- Carries a welding robot's wrist on one side, with the wrist's two motors and belts.
- Datum: centre of the forearm tube's end face; x forward, y left, z up.
- Tube: 142 mm spigot, 3 mm high; at z ±64, M10 threads at y 64 and 11 mm holes at y -64; a 6 mm dowel, 8 mm proud, at y 47, z -67.
- Wrist gear unit: axis along y at x 420; 80 mm flange seated at y -92, 62 mm body, eight M3 on 71 mm. The wrist turns left of y -79, but for its stop buffer: 14 mm across, 81.5 mm from the axis, it reaches y -93, and its screw's head y -99. It must meet the beam's edges just past ±135°.
- Belts, 9 mm wide, 5 mm pitch: 145 teeth on 18/28 pulleys at y -109.5; 165 teeth on 18/18 at y -123.5, both round the wrist axis. 30 N a side.
- Motors: 40 mm square, 104 mm long, 30 mm pilot, two M4 on 46 mm; shaft allows 78 N at 20 mm.
- A torch cable, 44 mm with its sleeve, runs along x.
- Belt cover on y -112, eight M4; motor cap on y -6, three M4. The motors' wires come from the tube through a 20 mm hole at y -30, z 46.
- Twist 160 N m; keep it light. 400 a year.

A light, hollow, one-sided shape at 400 a year suits a sand casting in A356, with 6 mm walls and a core for the belt room. That room is open on the right, so belts go on from outside.

The hump's nose, in front of the motors, is hollow too. Solid, it would be 54 mm thick at y -68 and about 0.2 kg heavier, and so thick a lump is likely to shrink porous. So the belt room's core rises into the nose as far as y -42 and leaves 6 to 10 mm of wall in front. The step for the front motor's seat ends at x 163 there; only its upper corner reaches x 180, to hold a cover screw's boss. Left of y -42 the nose is too slim for a core and stays solid, up to 26 mm thick, so the foundry sets a chill against it.

The belt lengths put the motors 305 and 367.5 mm from the wrist axis. I slope both belts up 12.3°, which lifts the motors' undersides to 45 and 58 mm above the cable's line, clear of its 22 mm radius.

The belts pull 60 N on each shaft. To stay inside 20 mm, each motor has its own seat 16.5 mm from its belt, so the seats differ by 14 mm in depth. Slots let the motors slide 4 mm to tension the belts.

The inside face lies at y -81, 2 mm from the turning wrist. At the tube, screws go in from the front on the free side. On the other side the beam's body is in the way, so it has M10 threads and is screwed from the tube.

The part in CadQuery (millimetres):

```python
"""Wrist beam. The axes are the brief's, but the origin lies 620 mm behind its datum: the tube's end face is at x = 620."""

import math
import cadquery as cq

FOREARM = 1040
DRAFT = math.tan(math.radians(1.2))
STOCK = 3  # on cast faces that are machined
LEAD_IN = 0.5  # chamfer of seats
PILOT_PLAY = 0.03  # a dowel's slot is this much wider than the dowel
PITCH = {3: 0.5, 4: 0.7, 5: 0.8, 10: 1.5}
CLEAR = {4: 4.5, 10: 11}
DRILL_POINT = math.tan(math.radians(20)) / 2
WAYS = {"+X": (1, 0, 0), "-X": (-1, 0, 0), "+Y": (0, 1, 0), "-Y": (0, -1, 0), "+Z": (0, 0, 1), "-Z": (0, 0, -1)}


def seat(way, at=(0, 0, 0)):
    """The plane at a point whose z looks the given way."""
    return cq.Plane(origin=at, xDir=(0, 1, 0) if WAYS[way][0] else (1, 0, 0), normal=WAYS[way])


def evenly(count, first=0):
    return [first + 360 * k / count for k in range(count)]


def polar(radius, angle):
    return radius * math.cos(math.radians(angle)), radius * math.sin(math.radians(angle))


def circle_of(way, centre, pcd, angles):
    return [seat(way, centre).toWorldCoords(polar(pcd / 2, a)).toTuple() for a in angles]


def on_face(axis, level, spots):
    """Points on the plane axis = level, from their two other coordinates."""
    k = "XYZ".index(axis)
    return [(*s[:k], level, *s[k:]) for s in spots]


def shifted(points, way, by):
    return [tuple(v + by * w for v, w in zip(p, WAYS[way])) for p in points]


def rectangle(u0, u1, v0, v1, r):
    return [(u1 - r, v0 + r, r), (u1 - r, v1 - r, r), (u0 + r, v1 - r, r), (u0 + r, v0 + r, r)]


def four(half_u, half_v, u=0, v=0):
    return [(u + a * half_u, v + b * half_v) for a in (1, -1) for b in (1, -1)]


def filleted(corners):
    """The outline of a polygon (u, v[, radius]) with its corners rounded."""
    out = []
    for before, here, after in zip(corners[-1:] + corners, corners, corners[1:] + corners):
        r, p = here[2] if len(here) > 2 else 0, cq.Vector(*here[:2])
        a, b = (cq.Vector(*before[:2]) - p).normalized(), (cq.Vector(*after[:2]) - p).normalized()
        centre = p + (a + b) * (r / abs(a.cross(b).z)) if r else p
        out.append((centre.x, centre.y, math.copysign(r, b.cross(a).z)))
    return out


def arcs_of(outline, inset=0):
    """An outline runs anticlockwise like a belt round circles (u, v, r), hollow where r is negative.
    Gives each arc as start, middle, end and radius; straight lines lie between them."""
    rings, normals, arcs = [(u, v, r - inset) for u, v, r in outline], [], []
    for a, b in zip(rings, rings[1:] + rings):
        normals.append(math.atan2(b[1] - a[1], b[0] - a[0]) - math.acos((a[2] - b[2]) / math.dist(a[:2], b[:2])))
    for (u, v, r), first, last in zip(rings, normals[-1:] + normals, normals):
        turn = (last - first) % math.tau if r >= 0 else -((first - last) % math.tau)
        arcs.append((*[(u + r * math.cos(t), v + r * math.sin(t)) for t in (first, first + turn / 2, last)], r))
    return arcs


def drawn(outline, place, inset=0, height=0):
    arcs = arcs_of(outline, inset)
    wire = cq.Workplane(place).workplane(offset=height).moveTo(*arcs[0][0])
    for (_, middle, end, r), following in zip(arcs, arcs[1:] + arcs):
        if abs(r) > 1e-9:
            wire = wire.threePointArc(middle, end)
        wire = wire.lineTo(*following[0])
    return wire.close()


def drafted(outline, place, near, far, inset=0, edge=0):
    """Lofts an outline from near to far above its parting plane, which looks along -Y, with draft, and rounds the far edge."""
    wires = [drawn(outline, place, inset + DRAFT * abs(h), h).val() for h in (near, far)]
    body = cq.Workplane(obj=cq.Solid.makeLoft(wires, True))
    if edge:
        body = body.faces("<Y" if far > near else ">Y").edges().fillet(edge)
    return body


def boss(place, r, height):
    """A round boss with draft, on its parting plane."""
    return cq.Workplane(obj=cq.Solid.makeCone(r, r - DRAFT * height, height, place.origin, place.zDir))


def turned(profile):
    """Revolves a profile of (r, z) about z."""
    return cq.Workplane("XZ").polyline(profile).close().revolve(360, (0, 0), (0, 1))


def placed(tool, way, at):
    """Copies of a tool at the given points, with its z looking the given way."""
    return cq.Workplane("XY").newObject([tool.val().moved(cq.Location(seat(way, p))) for p in at])


def flat(way, at, size, rise, corner=0):
    tool = cq.Workplane("XY").box(*size, rise + 1, centered=(True, True, False))
    if corner:
        tool = tool.edges("|Z").fillet(corner)
    return placed(tool, way, at)


def bore(way, at, d, rise, fit=False):
    r = d / 2
    if fit:
        tool = turned([(0, 0), (r, 0), (r, rise - LEAD_IN), (r + LEAD_IN + 0.2, rise + 0.2), (0, rise + 0.2)])
    else:
        tool = cq.Workplane("XY").circle(r).extrude(rise + 1)
    return placed(tool, way, at)


def drill(way, at, d, depth):
    return placed(turned([(0, 0.5), (d / 2, 0.5), (d / 2, -depth), (0, -depth - DRILL_POINT * d)]), way, at)


def tap(way, at, d, depth):
    r, core, deep = d / 2, d - PITCH[d], depth + 2.5 * PITCH[d]
    return placed(turned([(0, 0.5), (r, 0.5), (r, -depth), (core / 2, -depth), (core / 2, -deep), (0, -deep - DRILL_POINT * core)]), way, at)


def slot(way, at, d, depth, run, angle):
    return placed(cq.Workplane("XY").workplane(offset=1).slot2D(run + d, d, angle).extrude(-depth - 1), way, at)


def back(way, at, d, rise):
    """A screw's seat on the far side of a flange."""
    return placed(cq.Workplane("XY").circle(d / 2).extrude(-rise), way, at)


ZERO_KEY = 5


def zero_slot(way, centre, angle, inner, outer, depth):
    return slot(way, circle_of(way, centre, inner + outer, [angle]), ZERO_KEY, depth, outer - inner, angle)


def dowel_slot(way, centre, radius, angle, d, depth):
    """Clocks a piece that a spigot or another dowel centres."""
    return slot(way, circle_of(way, centre, 2 * radius, [angle]), d + PILOT_PLAY, depth, 1, angle)


def belt_centres(belt_teeth, teeth):
    """Distance between two HTD 5M pulleys."""
    r1, r2 = (5 * n / math.tau for n in teeth)
    c = 2.5 * belt_teeth
    for _ in range(20):
        a = math.asin((r1 - r2) / c)
        c = (5 * belt_teeth - r1 * (math.pi + 2 * a) - r2 * (math.pi - 2 * a)) / (2 * math.cos(a))
    return c


TUBE_END = 620
TUBE_FLANGE = 14
FLANGE_SIDE = 150
TUBE_BOLTS = four(64, 64)
BEAM_INSIDE = -81
BEAM_JOINT = -112
HUMP_JOINT = -6
TIP_R = 50
LIGHT_WALL = 6
BEAM_PARTING = seat("-Y", (0, BEAM_JOINT - STOCK, 0))
BEAM_REAR = TUBE_END - 5.8
HUMP_ROWS = [(BEAM_INSIDE - 8, 84), (-68, 46), (-38, 17), (HUMP_JOINT + STOCK, 0)]  # y, and how far the nose sweeps forward into the beam


def beam_outline(rear):
    return [(rear + 14, -70, 14), (655, -54, 30), (860, -196, -190), (FOREARM, 0, TIP_R), (776, 36, 80), (rear + 14, 102, 14)]


def hump_outline(rear, nose=0):
    return [(rear + 14, 44, 14), (762 + nose, 56, 22), (762 + nose / 3, 89, 22), (rear + 14, 100, 14)]


def wrist_beam_skin():
    depth = BEAM_JOINT - STOCK
    flange = drafted(rectangle(BEAM_REAR + 0.5, TUBE_END + TUBE_FLANGE + 7, -83, 83, 5), BEAM_PARTING, 0, depth - FLANGE_SIDE / 2).intersect(
        drawn(filleted([(-130, -92), (FLANGE_SIDE / 2, -77, 14), (FLANGE_SIDE / 2, 77, 14), (-130, 92)]), seat("+X", (TUBE_END - 20, -0.5, 0))).extrude(60))
    collar = drawn([(0, 0, 50), (-84, 52, 4), (-84, -64, 4)], seat("+X", (TUBE_END + 5, 0, 0))).extrude(50).intersect(
        drawn(filleted([(TUBE_END, -95), (TUBE_END + 52, -95), (TUBE_END + 25, -40, 60), (TUBE_END + 21, 55), (TUBE_END, 55)]), seat("+Z", (0, 0, -90))).extrude(180))
    hump = cq.Solid.makeLoft([
        drawn(hump_outline(BEAM_REAR + 2, nose), seat("-Y", (0, y, 0)), 1 - DRAFT * (HUMP_JOINT + STOCK - y)).val() for y, nose in HUMP_ROWS])
    beam = drafted(beam_outline(BEAM_REAR), BEAM_PARTING, 0, depth - BEAM_INSIDE, edge=7)
    return beam.union(cq.Workplane(obj=hump)).union(flange).union(collar)


# J5's strain wave reducer, flat hollow unit 17
R5_OD, R5_PCD, R5_COUNT, R5_SCREW, R5_BODY = 80, 71, 8, 3, 62
WRIST_MOTOR_PCD = 46  # AC servo motor 40 frame, with two screws
J5_SEAT, J5_BELT_Y, J6_BELT_Y, BELT_SLOPE = -92, -109.5, -123.5, 12.3
BELT_OVERHANG, MOTOR_FLOOR = 16.5, 5  # each wrist motor has its own seat, so that its belt runs this near its flange; the motors allow 78 N at 20 mm
J5_MOTOR_Y, J6_MOTOR_Y = J5_BELT_Y + BELT_OVERHANG, J6_BELT_Y + BELT_OVERHANG
J5_BELT_TEETH, J5_TEETH, J6_BELT_TEETH, J6_TEETH = 145, (18, 28), 165, (18, 18)
J5_MOTOR, J6_MOTOR = [(FOREARM + x, z) for x, z in (polar(belt_centres(*belt), 180 - BELT_SLOPE) for belt in ((J5_BELT_TEETH, J5_TEETH), (J6_BELT_TEETH, J6_TEETH)))]
J5_MOTOR_AT, J6_MOTOR_AT = on_face("Y", J5_MOTOR_Y, [J5_MOTOR]) + on_face("Y", J6_MOTOR_Y, [J6_MOTOR])
TUBE_SPIGOT = 142
SPIGOT_HIGH = 3
BACK_CUTTER = 70
BACK_REACH = 112.5
TUBE_DOWEL_R, TUBE_DOWEL_ANGLE = 82, -55
BELT_COVER_SCREWS = [(633, 103), (790, 105), (930, 70), (1081, 0), (1005, -31), (850, 5), (720, -38), (633, -69)]
MOTOR_CAP_SCREWS, MOTOR_CAP_LUGS = [(654, 104), (772, 98), (704, 39)], [(-12, 12), (12, 12), (0, -16)]
J5_MOTOR_SCREWS, J6_MOTOR_SCREWS = (shifted(circle_of("-Y", at, WRIST_MOTOR_PCD, evenly(2, 45)), "-Y", MOTOR_FLOOR) for at in (J5_MOTOR_AT, J6_MOTOR_AT))
HUMP_CABLE, GROMMET_HOLE, TORCH_BORE, WRIST_MOTOR_SLIDE = (-30, 46), 20, 56, 4
BEAM_EARTH = ((J5_MOTOR[0] + J6_MOTOR[0]) / 2, J5_MOTOR_Y, 86)
NOSE_ROOM = [  # y, and the belt room's outline there, where it rises into the hump's nose
    (-103, [(787.7, 45, 5), (856, 58, 16), (787.7, 90, 5)]),
    (-68, [(788.4, 45, 5), (801, 58, 16), (788.4, 90, 5)]),
    (-42, [(788, 48, 4), (791, 55, 4), (788, 66, 4)])]


def wrist_beam_rooms():
    deep = BEAM_JOINT - STOCK - BEAM_INSIDE + LIGHT_WALL
    belts = drafted(beam_outline(TUBE_END), BEAM_PARTING, 0, deep, LIGHT_WALL, 3)
    floor = seat("-Y", (0, BEAM_INSIDE, 0))
    front_seat = [(763, 42, 20), (780, 110, 20), (620, 110, 20), (620, 42, 20)]  # its upper corner holds a cover screw's boss
    for outline, y in ((front_seat, J5_MOTOR_Y), (rectangle(648, 717, 49, 130, 14), J6_MOTOR_Y)):  # the motors' seats
        belts = belts.cut(drafted(outline, floor, 0, BEAM_INSIDE - y + MOTOR_FLOOR + STOCK))
    nose = cq.Solid.makeLoft([drawn(outline, seat("-Y", (0, y, 0))).val() for y, outline in NOSE_ROOM], True)
    belts = belts.union(cq.Workplane(obj=nose))
    belts = belts.cut(boss(seat("-Y", (FOREARM, BEAM_INSIDE, 0)), TIP_R - 2, 21))
    for spot in on_face("Y", BEAM_INSIDE, BELT_COVER_SCREWS):
        belts = belts.cut(boss(seat("-Y", spot), 7, 40))

    duct = drafted(hump_outline(TUBE_END + 24), seat("-Y", (0, HUMP_JOINT + STOCK, 0)), 0, HUMP_JOINT - J5_MOTOR_Y, LIGHT_WALL, 3)
    duct = duct.union(drafted(rectangle(-22, 22, -19.5, 19.5, 9), seat("-Y", (J6_MOTOR[0], J6_MOTOR_Y + 20, J6_MOTOR[1])), 0, 20 - STOCK, edge=3))
    for (x, z), lug in zip(MOTOR_CAP_SCREWS, MOTOR_CAP_LUGS):
        duct = duct.cut(drafted([(0, 0, 6.5), (*lug, 16)], seat("-Y", (x, J5_MOTOR_Y, z)), 0, -95))
    return belts, duct


WRIST_BEAM_CUTS = [
    flat("-Y", [(852, BEAM_JOINT, 16)], (486, 208), STOCK),
    tap("-Y", on_face("Y", BEAM_JOINT, BELT_COVER_SCREWS), 4, 11),
    slot("-Y", shifted(J5_MOTOR_SCREWS, "-Y", STOCK), 10.5, STOCK, WRIST_MOTOR_SLIDE, -BELT_SLOPE),
    *(slot("-Y", spots, CLEAR[4], MOTOR_FLOOR + 1, WRIST_MOTOR_SLIDE, -BELT_SLOPE) for spots in (J5_MOTOR_SCREWS, J6_MOTOR_SCREWS)),  # the motors slide to tension their belts
    tap("-Y", [(BEAM_EARTH[0], BEAM_JOINT, BEAM_EARTH[2])], 5, J5_MOTOR_Y - BEAM_JOINT + 2),
    bore("+Y", [(FOREARM, J5_SEAT, 0)], R5_OD + 2, BEAM_INSIDE - J5_SEAT),
    bore("+Y", [(FOREARM, J5_SEAT - 11, 0)], R5_BODY, 11, fit=True),
    tap("+Y", circle_of("+Y", (FOREARM, J5_SEAT, 0), R5_PCD, evenly(R5_COUNT, 180 / R5_COUNT)), R5_SCREW, 11),
    flat("+Y", [(719.5, HUMP_JOINT, 72)], (150, 110), STOCK, 8),
    tap("+Y", on_face("Y", HUMP_JOINT, MOTOR_CAP_SCREWS), 4, 11),
    flat("+Y", [J5_MOTOR_AT], (48, 43), STOCK, 8),
    flat("+Y", [J6_MOTOR_AT], (49, 44), J5_MOTOR_Y - J6_MOTOR_Y + STOCK, 10),
    *(slot("+Y", [at], 30.2, depth, WRIST_MOTOR_SLIDE, BELT_SLOPE) for at, depth in ((J5_MOTOR_AT, MOTOR_FLOOR + STOCK + 1), (J6_MOTOR_AT, MOTOR_FLOOR + STOCK + 0.3))),
    flat("+Y", shifted([BEAM_EARTH], "-Z", 12), (34, 50), STOCK, 8),
    zero_slot("+Y", (FOREARM, BEAM_INSIDE, 0), 180, 38, 70, 2.5),
    flat("-X", [(TUBE_END, -18, 16)], (200, 208), 7),
    bore("-X", [(TUBE_END + SPIGOT_HIGH + 0.5, 0, 0)], TUBE_SPIGOT, SPIGOT_HIGH + 0.5, fit=True),
    bore("-X", [(TUBE_END + 34, 0, 0)], TORCH_BORE, 31),
    drill("-X", [(TUBE_END + 3.5, *HUMP_CABLE)], GROMMET_HOLE, 34),
    dowel_slot("-X", (TUBE_END, 0, 0), TUBE_DOWEL_R, -TUBE_DOWEL_ANGLE, 6, 9),
    drill("-X", on_face("X", TUBE_END, TUBE_BOLTS[:2]), CLEAR[10], TUBE_FLANGE + 6),
    tap("-X", on_face("X", TUBE_END, TUBE_BOLTS[2:]), 10, 21.5),
    back("-X", circle_of("-X", (TUBE_END + TUBE_FLANGE, 0, 0), 2 * BACK_REACH, (45, -45)), BACK_CUTTER, 6)]

part = wrist_beam_skin()
for room in wrist_beam_rooms():
    part = part.cut(room)
for cut in WRIST_BEAM_CUTS:
    part = part.cut(cut)

result = part
```
